This part tops a telescopic lifting column, carries its drive and bolts to the table. Origin: column axis at the top end of the outer tube; x across, y along.

- Tube, 150 × 140 mm: M5 threads at (±66.5, ±61.5); 4 mm pin holes at (71.5, 56.5) and (−71.5, −56.5).
- Lift screw at (−28.7, −22.5) and stage screw at (−15.1, 35.3), each in a 32 × 15.9 mm bearing fitted from below and held by a plate with two M4 screws.
- Gear motor below at (22, −4): 32 mm pilot, four M5 on a 20 mm radius, leads rising at (22, 28).
- Gears above from z = 27; their 24 mm necks reach down to the bearings.
- Table: 30 mm wide tubes across at y = ±90, M8 threads at x = ±55.
- Two M16 × 1.5 cord sockets facing down at (0, 180) and (−38, 180).

The lift screw pushes up with 2,400 N. 100 a year.

Bearings, motor and tube must share one reference, so I mill a single plate of 6061-T6 and cut every seat from below in one set-up. That keeps the gear centres true.

The plate is 150 mm wide like the tube, 310 mm long to reach both table tubes and the cord sockets, and 20 mm thick. A 15.9 mm deep seat then leaves a 4.1 mm shoulder over each bearing. The lift screw's push shears it with 2,400 / (π × 32 × 4.1) = 6 MPa. Between the table bolts the plate bends with about 101 N m, or 13 MPa beside the bearing. Holes of 27 mm in the shoulders pass the gear necks.

The motor leads come up through a 22 mm hole. They run in a channel 14 mm wide and 10 mm deep under the table tube, which would otherwise pinch them.

The table bolts get 10 mm holes for M8, so the spacing of two columns can't bind them. Two pressed pins locate the tube.

The part in OpenSCAD (millimetres):

```openscad
// Column head.

$fn = 96;

OUTER = [150, 140, 8];
PORT_INSET = 4.5;
PORT_PIN = 5;
HEAD_T = 20;
HEAD_BACK = 110;
HEAD_FRONT = 200;
GEAR_MODULE = 2;
GEAR_TEETH = 27;
// each screw stands opposite that tooth of the motor's gear
LIFT_MOTOR_AT = [22, -4];
LIFT_SCREW_TOOTH = 15;
STAGE_SCREW_TOOTH = 10;
LIFT_PILOT = 32;
LIFT_BOLT_R = 20;
LIFT_LEAD_Y = 32;
// double-row angular contact bearing 3201
BEARING_D = 32;
BEARING_W = 15.9;
RETAINER_Y = 22;
HEAD_BOLT_X = 55;
HEAD_BOLT_Y = 90;
CORD_XS = [0, -38];
CORD_Y = 180;
CLEAR_5 = 5.5;
SMALL_PIN = [4, 12];
PIN_FIT = 0.02;
PIN_ROOM = 0.5;  // beyond a pin's end in a blind hole
LEAD_IN = 0.5;
eps = 0.01;

function four(x, y) = [[-x, -y], [x, -y], [x, y], [-x, y]];

function ring(at, radius, count, start = 0) =
    [for (k = [0 : count - 1])
        at + radius * [cos(start + k * 360 / count), sin(start + k * 360 / count)]];

LIFT_ANGLE = LIFT_SCREW_TOOTH * 360 / GEAR_TEETH;
STAGE_ANGLE = STAGE_SCREW_TOOTH * 360 / GEAR_TEETH;
LIFT_SCREW_AT = LIFT_MOTOR_AT + GEAR_MODULE * GEAR_TEETH * [cos(LIFT_ANGLE), sin(LIFT_ANGLE)];
STAGE_SCREW_AT = LIFT_MOTOR_AT + GEAR_MODULE * GEAR_TEETH * [cos(STAGE_ANGLE), sin(STAGE_ANGLE)];
LIFT_BOLTS = ring(LIFT_MOTOR_AT, LIFT_BOLT_R, 4, 45);
LIFT_LEAD_AT = LIFT_MOTOR_AT + [0, LIFT_LEAD_Y];
RETAINER_SCREWS = concat(
    ring(LIFT_SCREW_AT, RETAINER_Y, 2, LIFT_ANGLE + 90),
    ring(STAGE_SCREW_AT, RETAINER_Y, 2, STAGE_ANGLE + 90)
);
HEAD_BOLTS = four(HEAD_BOLT_X, HEAD_BOLT_Y);
HEAD_SOCKETS = [for (x = CORD_XS) [x, CORD_Y]];

// The screw holes in a column tube's corners.
function ports(size) =
    four(size[0] / 2 - size[2] / 2 - PORT_INSET, size[1] / 2 - size[2] / 2 - PORT_INSET);

// The dowels beside two opposite ones.
function port_pins(size) =
    [for (side = [1, -1]) side * (ports(size)[2] + [PORT_PIN, -PORT_PIN])];

HEAD_SHOULDER = 27;
HEAD_PILOT_DEPTH = 4;
HEAD_LEAD_HOLE = 22;
HEAD_BOLT_HOLE = 10;
HEAD_CHANNEL_W = 14;
HEAD_CHANNEL_DEPTH = 10;
HEAD_CHANNEL_TO = 140;
HEAD_SEATS = [
    [LIFT_SCREW_AT, BEARING_D, BEARING_W],            // lift screw's bearing
    [STAGE_SCREW_AT, BEARING_D, BEARING_W],           // stage screw's bearing
    [LIFT_MOTOR_AT, LIFT_PILOT, HEAD_PILOT_DEPTH]     // motor
];

module drilled(points, diameter) {
    for (at = points)
        translate([at[0], at[1], -eps])
            cylinder(d = diameter, h = HEAD_T + 2 * eps);
}

// Holes from below that end in the drill's point.
module blind(points, diameter, depth) {
    for (at = points)
        translate(at) {
            translate([0, 0, -eps])
                cylinder(d = diameter, h = depth + eps);
            translate([0, 0, depth])
                cylinder(d1 = diameter, d2 = 0, h = diameter / 2 / tan(59));
        }
}

// A seat in the underside, with a lead-in and a shoulder.
module seat(diameter, depth) {
    translate([0, 0, -eps]) {
        cylinder(d = HEAD_SHOULDER, h = HEAD_T + 2 * eps);
        cylinder(d = diameter, h = depth + eps);
        cylinder(r1 = diameter / 2 + LEAD_IN + eps, r2 = diameter / 2, h = LEAD_IN + eps);
    }
}

// Takes the motor's two leads under the table's rung.
module head_channel() {
    hull()
        for (y = [LIFT_LEAD_AT[1], HEAD_CHANNEL_TO])
            translate([LIFT_LEAD_AT[0], y])
                circle(d = HEAD_CHANNEL_W);
}

// Carries both screws' bearings, the lift motor and the sockets of the cords; it is wired on the bench.
module column_head() {
    difference() {
        translate([-OUTER[0] / 2, -HEAD_BACK, 0])
            cube([OUTER[0], HEAD_BACK + HEAD_FRONT, HEAD_T]);
        for (s = HEAD_SEATS)
            translate(s[0])
                seat(s[1], s[2]);
        translate([0, 0, HEAD_T - HEAD_CHANNEL_DEPTH])
            linear_extrude(height = HEAD_CHANNEL_DEPTH + eps)
                head_channel();
        drilled(concat(ports(OUTER), LIFT_BOLTS), CLEAR_5);
        drilled(HEAD_BOLTS, HEAD_BOLT_HOLE);  // wide, so that the columns' spacing cannot bind them
        drilled(RETAINER_SCREWS, 4);
        drilled(HEAD_SOCKETS, 16);  // M16 x 1.5
        drilled([LIFT_LEAD_AT], HEAD_LEAD_HOLE);
        // each pin lies half inside; between two such holes it cannot work its way out
        blind(port_pins(OUTER), SMALL_PIN[0] - PIN_FIT, SMALL_PIN[1] / 2 + PIN_ROOM);
    }
}

column_head();
```
